A removable steel panel has to seal against splash water on the end of a tub. The tub's rim is upright at the bottom and leans inward above a knee, at 33° to the horizontal. Distances are from that knee, along the faces. The side flanges reach from 196 to 220 mm either side of the middle. Below, the rim's crosspiece ends 90 mm under the knee, and the panel's foot is at 107 mm. Above, the crosspiece lies 101 to 127 mm up the slope. The panel comes to rest 2 mm from the rim, on eight nut heads of 12 mm diameter, 208 mm either side of the middle, at 17 and 88 mm below the knee and 19 and 107 mm above it. It comes off for service now and then. Twenty a year are needed.

With a fixed gap of 2 mm, the seal has to be soft and thicker than that. I choose 3 mm soft foam with adhesive on one side. The nut heads stop the panel when the foam is squeezed by a third, so overtightening can't crush it.

At 20 a year a moulded shape makes no sense. The frame is laser-cut flat in one piece and bent round the knee by hand as it is stuck on. One piece means no butt joints in the corners, where strips would leak first.

It is 438 mm wide, 1 mm inside the rim on each side. The side strips are 22 mm wide and lie on the flanges, the outermost 3 mm over their bend. The lower strip is 16 mm and the upper one 20 mm, as the crosspieces allow.

Eight 13 mm holes let the nut heads through. They sit in the middle of the side strips, so 4.5 mm of foam remains on either side of each, and the sealing line passes round them unbroken.

The model, in CadQuery:

```python
"""Panel gasket, drawn in its place on the rim and not yet squeezed.

x runs across from the tub's middle, y into the tub and z up; the rim's knee lies at y = -346, z = 295.8.
"""

import math
import cadquery as cq

BODY_L, BODY_W = 700, 440
SHEET = 2  # the panel's thickness
WALL_X = BODY_W / 2
LIP_TOP = 206  # top edge of the rim's lower crosspiece
SEAL_GAP, GASKET_T, GASKET_W = 2, 3, 22  # covers bear on the rivet nuts' heads and squeeze the soft foam by a third
RIVET_HEAD = 12
PANEL_Y, PANEL_FOOT, KNEE_Z = BODY_L / 2, 189, 298
SLOPE, SLOPE_L = 33, 125
COVER_SCREW_X = 208
UPRIGHT_SCREWS_Z, SLOPE_SCREWS = (208, 279), (21, 109)
TUB_Y = PANEL_Y - SHEET - SEAL_GAP
KNEE_SHIFT = (SHEET + SEAL_GAP) * math.tan(math.radians(45 - SLOPE / 2))
TUB_KNEE = KNEE_Z - KNEE_SHIFT


def up_slope(y, z, length):
    return y + length * math.cos(math.radians(SLOPE)), z + length * math.sin(math.radians(SLOPE))


UPRIGHT_FACE = cq.Plane.named("XZ", origin=(0, -PANEL_Y, 0))
SLOPED_FACE = cq.Plane(
    origin=(0, -PANEL_Y, KNEE_Z),
    xDir=(1, 0, 0),
    normal=(0, -math.sin(math.radians(SLOPE)), math.cos(math.radians(SLOPE))),
)

knee = (-TUB_Y, TUB_KNEE)
outer_knee = (-TUB_Y - GASKET_T, TUB_KNEE + GASKET_T * math.tan(math.radians(45 - SLOPE / 2)))
top = up_slope(*knee, SLOPE_L - 4)
outer_top = (
    top[0] - GASKET_T * math.sin(math.radians(SLOPE)),
    top[1] + GASKET_T * math.cos(math.radians(SLOPE)),
)
inner = WALL_X - 1 - GASKET_W

gasket = (
    cq.Workplane("YZ")
    .polyline([
        (-TUB_Y, PANEL_FOOT + 1), knee, top,
        outer_top, outer_knee, (-TUB_Y - GASKET_T, PANEL_FOOT + 1),
    ])
    .close()
    .extrude(WALL_X - 1, both=True)
)
gasket = gasket.edges("|X").edges(cq.selectors.NearestToPointSelector((0, *knee))).fillet(GASKET_T)
gasket = gasket.edges("|X").edges(cq.selectors.NearestToPointSelector((0, *outer_knee))).fillet(2 * GASKET_T)

for face, foot, height, rows in (
    (UPRIGHT_FACE, LIP_TOP, KNEE_Z - LIP_TOP, UPRIGHT_SCREWS_Z),
    (SLOPED_FACE, 0, SLOPE_L - GASKET_W, SLOPE_SCREWS),
):
    window = cq.Workplane(face).center(0, foot + height / 2).rect(2 * inner, height).extrude(-20)
    screws = (
        cq.Workplane(face)
        .pushPoints([(s * COVER_SCREW_X, v) for s in (-1, 1) for v in rows])
        .circle(RIVET_HEAD / 2 + 0.5)
        .extrude(-6)
    )
    gasket = gasket.cut(window).cut(screws)

result = gasket
```
